A spun steel wok needs a carrying handle on its left and right. The wall is 1.52 mm thick, and its outside is a sphere of 235 mm radius whose centre lies 115 mm above the plane of the rim.

The handle is fixed to the outside of the wall just below the rim. It must lie flat on the curved wall wherever it is fixed and leave room for fingers outside the rim.

Wok and food weigh 4.3 kg together. A cook who tips food out may hang all of it, 42 N, on one handle. The wall reaches 260 °C, and the wok is washed daily. We need 1,000 handles a year.

Heat, washing and a 42 N pull suit a plain loop of 7 mm 304 rod, bent to a U and polished. It has no joint to trap food.

The legs are 70 mm apart with 22 mm bends. The grip's centreline lies 48 mm from the middle of the riveted ends. With the point midway between those ends 17 mm below the rim, measured along the wall, about 27 mm is left between rim and grip for fingers.

Those fingers must not be bare. Only about 60 mm of rod lies between each flat and the middle of the grip, so with the wall at 260 °C the grip gets well over 100 °C and burns at a touch. The cook has to lift the wok with a dry cloth or heat-proof gloves; the gap takes a 20 mm finger with 3 mm of cloth on either side. The instructions sold with the wok get this warning: "The handles burn bare skin. Lift the wok only with a dry cloth or heat-proof gloves." It also stands at the head of the program, so that it stays with the part.

Each end is pressed to a flat 28 mm long, 13.7 mm wide and 2.8 mm thick, which keeps the rod's cross-section area. The flats are twisted 8.4° in opposite senses, so each lies tangent to the sphere.

Two 4.2 mm holes in each end, 16 mm apart, take 4 mm rivets and stop the leg from pivoting. At the outer hole the bending stress is 42 N × 40 mm / (2 × 12.4 mm³) = 68 MPa, well below the yield of 304 even at 260 °C.

CAD program (CadQuery, mm):

```python
"""Wok handle. The origin lies midway between the riveted ends, level with the rod's axis; x points to the grip, z away from the wall."""

# Warning for the instructions: The handles burn bare skin. Lift the wok only with a dry cloth or heat-proof gloves.

from math import asin, degrees
import cadquery as cq

WOK_R = 235
HANDLE_D = 7
HANDLE_SPAN = 70
HANDLE_BEND = 22
HANDLE_REACH = 48
HANDLE_FLAT = 28
RIVET_D = 4
RIVET_PITCH = 16
HANDLE_TWIST = degrees(asin(HANDLE_SPAN / 2 / (WOK_R + HANDLE_D / 2)))

half, thick, wide = HANDLE_SPAN / 2, 0.4 * HANDLE_D, 1.96 * HANDLE_D
round_from = HANDLE_FLAT / 2 + 1.2 * HANDLE_D

loop = (
    cq.Workplane("XY")
    .moveTo(round_from, -half)
    .lineTo(HANDLE_REACH - HANDLE_BEND, -half)
    .tangentArcPoint((HANDLE_REACH, -half + HANDLE_BEND), relative=False)
    .lineTo(HANDLE_REACH, half - HANDLE_BEND)
    .tangentArcPoint((HANDLE_REACH - HANDLE_BEND, half), relative=False)
    .lineTo(round_from, half)
)
handle = cq.Workplane("YZ", origin=(round_from, -half, 0)).circle(HANDLE_D / 2).sweep(loop)

flat = (
    cq.Workplane("XY", origin=(0, 0, (thick - HANDLE_D) / 2))
    .box(HANDLE_FLAT, wide, thick)
    .faces(">Z")
    .workplane()
    .rarray(RIVET_PITCH, 1, 2, 1)
    .hole(RIVET_D + 0.2)
)
neck = (
    cq.Workplane("YZ", origin=(HANDLE_FLAT / 2, 0, 0))
    .moveTo(0, (thick - HANDLE_D) / 2)
    .rect(wide, thick)
    .workplane(offset=round_from - HANDLE_FLAT / 2)
    .circle(HANDLE_D / 2)
    .loft()
)
leg = flat.union(neck)
for s in (-1, 1):
    handle = handle.union(
        leg.rotate((0, 0, 0), (1, 0, 0), -s * HANDLE_TWIST).translate((0, s * half, 0))
    )

result = handle
```
